- What it does: closes the service opening of a small classroom robot and carries its drawn face. Adults open it by hand, without tools, at 5 to 8 N.
- Datum: on the outer skin, 0.6 above the middle of the opening's lower edge; back and up are positive, in mm.
- Opening: 111 wide, upper edge 56 back and 81 up. The surrounding skin rises upright for 1.5, then bends back at radius 115 through 14° and radius 71 through 62°; the hatch continues it at the edges.
- Two slots behind the lower edge, 70 apart, 16.6 wide, 3 thick, starting 2.4 back; floor 6 down.
- Two steel screw heads, 5.5 across, at ±46 sideways, 33 back, 66 up, facing forward and 24.5° upward.
- Face card: 95.5 × 54 × 0.5.
- Holding magnets: 8 × 3 discs, 4 N each on those heads. They must never come loose near children.
- 100 a year.

Opened by hand, the hatch needs a hinge at the bottom and a light catch at the top. Two tabs stand in the slots and taper toward their tips, so the hatch can swing 10° and then lift out. The magnets act 73 mm from the tabs and the grip 95 mm, so 8 N of magnet pull opens at about 6 N.

The grip is a half dome, 12 mm wide, at the middle of the upper edge.

Each magnet slides sideways into a slot in its boss and is glued. A 0.8 mm lip in front holds it against its own pull, and a 6.1 mm window in the lip lets the screw head touch it. Sideways the slot is open toward the middle of the hatch, and with glue alone a child could get a magnet that is dangerous to swallow as soon as the glue let go. So a 2 × 8 mm brass pin, pressed and glued into the boss from behind at 40.5 mm from the middle once the magnet is in, crosses the slot and shuts the magnet in, 0.5 mm clear of its edge. The boss reaches 9 mm inward from the magnet's centre, which leaves 2.5 mm of plastic beyond the pin; at 6 mm the pin would break out of the boss's end. The pin's hole is drilled to 1.9 mm after printing, so that it grips.

The card lies in a window 2 mm deep, with 0.5 mm of room all round and a 2.4 mm wall behind it. The skin follows the body's two arcs, so I print it in PA12 powder, face down, then sand and paint it.

The part in CadQuery (millimetres):

```python
"""Face hatch. Origin in the middle of the face, z outward."""

import math
import cadquery as cq

WALL = 2.4
FRONT = -49
SKIRT = 12.5
ROOF_RISE, ROOF_ARCS = 92.5, [(115, 14), (71, 65), (142, 58), (106, 43)]
FACE_W, FACE_H, FACE_LEAN, FACE_Y, FACE_Z = 110, 75, 24.5, -39, 141
WINDOW_W, WINDOW_H, WINDOW_UP, WINDOW_DEEP = 96.5, 55, 3.5, 2
SEAM_Z = 91
SEAM_TURN = 76
GRIP_W, GRIP_R = 12, 3.6
HATCH_BOSSES = [(x, 24) for x in (-46, 46)]
HATCH_DEEP = 15
LUG_W = 12
MAGNET_D, MAGNET_T, MAGNET_LIP = 8, 3, 0.8  # N42; each holds about 4 N on the head of its steel catch screw, so 6 N at the grip opens the hatch
CATCH_HEAD_D = 5.5
BOSS_IN = 9  # from the magnet's centre to the boss's end, toward the middle of the hatch
MAGNET_PIN_X, MAGNET_PIN_HOLE = 40.5, (1.9, 8.5)  # for a 2 x 8 brass pin, pressed and glued in behind the magnet; drill to size
TAB_PITCH = 70
TAB_W = 16
TAB_L = 6
FIT = 0.3
PILOT_FIT = 0.2


def roof_point(turn, inset=0):
    """The point (y, z), inset from the roof, where its profile has turned so far from upright."""
    y, z, done = FRONT, ROOF_RISE, 0
    for radius, sweep in ROOF_ARCS:
        a, b = math.radians(done), math.radians(min(done + sweep, turn))
        y, z, done = y + radius * (math.cos(a) - math.cos(b)), z + radius * (math.sin(b) - math.sin(a)), min(done + sweep, turn)
    return y + inset * math.cos(b), z - inset * math.sin(b)


def roof_plane(turn):
    """The plane that touches the roof where its profile has turned so far from upright."""
    b = math.radians(turn)
    return cq.Plane((0, *roof_point(turn)), (1, 0, 0), (0, -math.cos(b), math.sin(b)))


FACE = cq.Plane((0, FACE_Y, FACE_Z), (1, 0, 0), (0, -math.cos(math.radians(FACE_LEAN)), math.sin(math.radians(FACE_LEAN))))
local = cq.Location(FACE).inverse
SIDE = cq.Plane(local * cq.Location(cq.Plane.named("YZ")))  # the shell's y and z, seen from the hatch


def side_profile(inset):
    floor = SKIRT - inset
    profile = cq.Workplane(SIDE).moveTo(FRONT + inset, floor).lineTo(FRONT + inset, ROOF_RISE)
    done = 0
    for radius, turn in ROOF_ARCS:
        profile = profile.threePointArc(roof_point(done + turn / 2, inset), roof_point(done + turn, inset))
        done += turn
    return profile.lineTo(roof_point(done, inset)[0], floor).close()


def hatch_zone():
    """The wedge of the shell that the face hatch takes."""
    outer, inner = (roof_point(SEAM_TURN, inset) for inset in (-20, 30))
    return (
        cq.Workplane(SIDE)
        .polyline([(FRONT - 20, SEAM_Z), (inner[0], SEAM_Z), inner, outer, (FRONT - 20, outer[1])])
        .close()
        .extrude(FACE_W / 2, both=True)
    )


def magnet_slot(x, y, out):
    """The room for a magnet behind a lip at the boss's back, which keeps it in against its own pull; it slides in toward out (+1 or -1) along x."""
    width = MAGNET_D + 2 * PILOT_FIT
    slot = (
        cq.Workplane(origin=(x - out * BOSS_IN / 2, y, MAGNET_LIP - HATCH_DEEP))
        .slot2D(BOSS_IN + width, width)
        .extrude(MAGNET_T + FIT)
    )
    # Window for the catch screw's head
    window = cq.Workplane(origin=(x, y, -HATCH_DEEP)).circle(CATCH_HEAD_D / 2 + FIT).extrude(MAGNET_LIP)
    return slot.union(window)


hatch = (
    side_profile(0)
    .extrude(FACE_W, both=True)
    .intersect(hatch_zone())
    .union(cq.Workplane().rect(FACE_W, FACE_H).extrude(-20))
)

# Half dome at the upper seam
grip = cq.Plane(local * cq.Location(roof_plane(SEAM_TURN)) * cq.Location((0, -GRIP_R - 0.4, 0)))
hatch = hatch.union(
    cq.Workplane(grip)
    .ellipseArc(GRIP_W / 2, GRIP_R, 180, 360, startAtCurrent=False)
    .close()
    .revolve(360, (0, 0, 0), (1, 0, 0))
)

# Hollow behind
hatch = (
    hatch.cut(side_profile(WALL).extrude(FACE_W, both=True))
    .cut(
        cq.Workplane(origin=(0, 0, -WINDOW_DEEP - WALL))
        .rect(FACE_W - 2 * WALL, FACE_H - 2 * WALL)
        .extrude(-20)
    )
    .union(cq.Workplane().rect(FACE_W, FACE_H).extrude(-WINDOW_DEEP - WALL))
)

# Bosses for the magnets
for x, y in HATCH_BOSSES:
    out, width = math.copysign(1, x), FACE_W / 2 - abs(x) + BOSS_IN
    boss = cq.Workplane(origin=(out * (FACE_W - width) / 2, y, 0)).rect(width, LUG_W).extrude(-HATCH_DEEP)
    # Hole for the pin that crosses the slot and shuts the magnet in
    pin_hole = (
        cq.Workplane(origin=(out * MAGNET_PIN_X, y, -HATCH_DEEP))
        .circle(MAGNET_PIN_HOLE[0] / 2)
        .extrude(MAGNET_PIN_HOLE[1])
    )
    hatch = hatch.union(boss).cut(magnet_slot(x, y, out)).cut(pin_hole)

# Tabs that stand in the shell's keepers, tapered so that they can swing there
tab = (
    cq.Workplane(SIDE)
    .center(FRONT + WALL + FIT, SEAM_Z)
    .polyline([(-1, 0), (0, 0), (0, 0.5 - TAB_L), (0.5, -TAB_L), (WALL / 2, -TAB_L), (WALL, -TAB_L / 3), (WALL, TAB_L), (-1, 2 * TAB_L)])
    .close()
    .extrude(TAB_W / 2, both=True)
)
for s in (-1, 1):
    hatch = hatch.union(tab.translate((s * TAB_PITCH / 2, 0, 0)))

# Window in which the face card lies
hatch = hatch.cut(cq.Workplane(origin=(0, WINDOW_UP, 0)).rect(WINDOW_W, WINDOW_H).extrude(-WINDOW_DEEP))

result = hatch
```
